- Ties the foot carriage of a therapy bed to its two guide rods and to the actuator that moves it. One design serves at two places, 95 mm apart; 300 a year.
- Datum: plane of the rod axes, midway between the rods; x across, y up, z along the rods.
- Guide rods: 20 mm, at x = ±33, with M6 cross threads 36 mm apart along z.
- Actuator rod: 20 mm, at x = 0, with a 6 mm cross hole in line with one pair of those threads. It enters only one of the two.
- Above: a 5 mm steel deck, underside at y = 14, with holes over all these threads and over the actuator rod's cross hole. M6 screws come down through it.
- Loads: 110 N m about x and 61 N m about y, shared by the two places; 1,500 N along the actuator rod.

The part must keep three rods parallel, so their bores matter most. It is milled from 6061-T6 flat bar, 96 × 32 × 60 mm, with all three 20 mm bores reamed in one set-up, and anodised.

It has no slits. The M6 screws pass deck and clamp through 6.6 mm holes and pull each guide rod up against the top of its bore. Deck, clamp and rod become one stack, and only 4 mm of metal lies between bore and deck.

The actuator's screw goes through its rod into an M6 thread below the bore. Held on both sides, it is in double shear: 1,500 N over 2 × 20 mm² is about 37 MPa.

Sixty millimetres of length hold two screws per rod, 36 mm apart. The moment about x puts 110 / 0.095 = 1,160 N on each clamp, and the other one 640 N sideways. The middle bore stays empty at one place, which costs less than a second design. The lower corners have a 10 mm radius.

CAD program (CadQuery, mm):

```python
"""Rod clamp. Under the foot deck: holds both guide rods, and the rod of the length actuator."""

import cadquery as cq

SPINE_MID = 80
GUIDE_D = 20
GUIDE_X = 33
CLAMP_L = 60
CLAMP_PITCH = 36
DECK_W = 94


def drill(d, depth, y, *mouths):
    """Holes from each mouth (x, z) at height y, along -Y."""
    return cq.Workplane("XZ", origin=(0, y, 0)).pushPoints(mouths).circle(d / 2).extrude(depth)


top = DECK_W - SPINE_MID
piece = (
    cq.Workplane("XY")
    .center(0, -2)
    .rect(96, 2 * top + 4)
    .extrude(CLAMP_L)
    .edges("|Z and >Y").fillet(1)
    .edges("|Z and <Y").fillet(10)
)
piece = piece.cut(cq.Workplane("XY").rarray(GUIDE_X, 1, 3, 1).circle(GUIDE_D / 2).extrude(CLAMP_L))
piece = piece.cut(drill(6.6, top, top, *[(i * GUIDE_X, (CLAMP_L + j * CLAMP_PITCH) / 2) for i in (-1, 1) for j in (-1, 1)], (0, (CLAMP_L + CLAMP_PITCH) / 2)))
piece = piece.cut(drill(6, top + 4, 0, (0, (CLAMP_L + CLAMP_PITCH) / 2)))

result = piece
```
